A drone that is meant to be crashed lands on the ends of its struts. Each end needs a bumper that also keeps four cord knots in their open seats. Datum: the tube's end, z off the tube, x out of the frame.

Requirements:
- It fits over a head 22.8 mm across from z = 0 to 7, with a flat at x = -8.5 and an M3 thread on the axis in its top face.
- Four 1.2 mm cords leave knots 7.6 mm off the axis at z = 4.6, at ±44 and ±115 degrees from x, and run back at 34 and 66 degrees to the tube. They are already in place and tight when the bumper goes on, and must not chafe.
- A clamp 20 mm across, with ears, starts at z = -9; stay clear of it.
- It takes floor blows from any side, up to about 1,000 N end-on, and the screw must not touch the floor.
- It comes off with one hand tool. 60 a year.

Blows come from everywhere, so the outside is a 30 mm sphere, cut off at z = 13 and z = -7. Sintered PA12 suits it: the hollow dome needs no supports, and it is nearly as strong across its layers as along them, though it stretches less that way before it breaks.

End-on loads go straight through the solid pole onto the head's top face. The skirt is 1.6 mm thick, and its 23.5 mm mouth passes over the head. Higher up, a short bore fits the head's rim with 0.15 mm a side, and a matching flat lets it sit in one position only.

That position matters because the cords are already tight. Four slots, 2.4 mm wide and open at the rim, slide down over them, and their outer edges are rounded by 0.5 mm where the cords rub. The M3 button head sits in a 6.5 mm hole on a seat at z = 9.2, so its top is about 2 mm below the pole.

CAD program (CadQuery, mm):

```python
"""Cap. The bumper. It slips over the cords by four slots and shuts their knots in; the head's flat keeps the slots in line with the cords."""

import math
import cadquery as cq

M3_HOLE = 3.4
LEAD_IN, EDGE_BREAK = 0.5, 0.3
CAP_R = 15
CAP_POLE, CAP_RIM = 13, -7
CAP_WALL, CAP_MOUTH = 1.6, 23.5  # of its skirt
CAP_PILOT, CAP_PLAY = 2.2, 0.15  # it sits on the head's rim and flat, so deep and with this gap a side
CAP_SEAT = 9.2  # under the screw's head
CAP_HOLE = 6.5
SLOT_W, SLOT_TOP, SLOT_EDGE = 2.4, 2.4, 0.5
HEAD_D, HEAD_H, HEAD_FLAT = 22.8, 7, 8.5  # the end clamp's head, inside the cap
STEEP, FLAT = 44, 115  # bearings of the cords that run nearly along the tube, and of those that run nearly across it
CORD_SEATS = (STEEP, -STEEP, FLAT, -FLAT)

inner, pilot, step = CAP_R - CAP_WALL, HEAD_D / 2 + CAP_PLAY, HEAD_H - CAP_PILOT
cap = (
    cq.Workplane("XZ")
    .moveTo(0, CAP_RIM)
    .lineTo(math.sqrt(CAP_R ** 2 - CAP_RIM ** 2), CAP_RIM)
    .threePointArc((CAP_R, 0), (math.sqrt(CAP_R ** 2 - CAP_POLE ** 2), CAP_POLE))
    .lineTo(0, CAP_POLE)
    .close()
    .revolve(360, (0, 0), (0, 1))
)

high, low = (math.sqrt(inner ** 2 - (step - 1) ** 2), step - 1), (CAP_MOUTH / 2, -math.sqrt(inner ** 2 - CAP_MOUTH ** 2 / 4))
cavity = (
    cq.Workplane("XZ")
    .moveTo(0, CAP_RIM)
    .lineTo(CAP_MOUTH / 2 + EDGE_BREAK, CAP_RIM)
    .lineTo(*low)
    .threePointArc((inner, 0), high)
    .lineTo(pilot, step)
    .lineTo(pilot, HEAD_H)
    .lineTo(0, HEAD_H)
    .close()
    .revolve(360, (0, 0), (0, 1))
)
cap = cap.cut(cavity)

flat_r, flat_x = pilot + LEAD_IN, -HEAD_FLAT - CAP_PLAY
flat_y = math.sqrt(flat_r ** 2 - flat_x ** 2)
flat = (  # the flat
    cq.Workplane("XY", origin=(0, 0, step))
    .moveTo(flat_x, -flat_y)
    .threePointArc((-flat_r, 0), (flat_x, flat_y))
    .close()
    .extrude(CAP_PILOT)
)
cap = cap.union(flat)

cap = (
    cap.copyWorkplane(cq.Workplane("XY", origin=(0, 0, CAP_POLE)))
    .cboreHole(M3_HOLE, CAP_HOLE, CAP_POLE - CAP_SEAT)
)

slot = (
    cq.Workplane("YZ", origin=(0, 0, CAP_RIM))
    .slot2D(2 * (SLOT_TOP - CAP_RIM) + SLOT_W, SLOT_W, 90)
    .extrude(CAP_R + 1)
)
for bearing in CORD_SEATS:
    cap = cap.cut(slot.rotate((0, 0, 0), (0, 0, 1), bearing))

cap = (
    cap.faces("%SPHERE").faces(">Z").edges()
    .filter(lambda edge: CAP_RIM + 0.1 < edge.Center().z < step and abs(edge.Center().y) > 1)
    .fillet(SLOT_EDGE)  # where the cords rub
)

result = cap
```
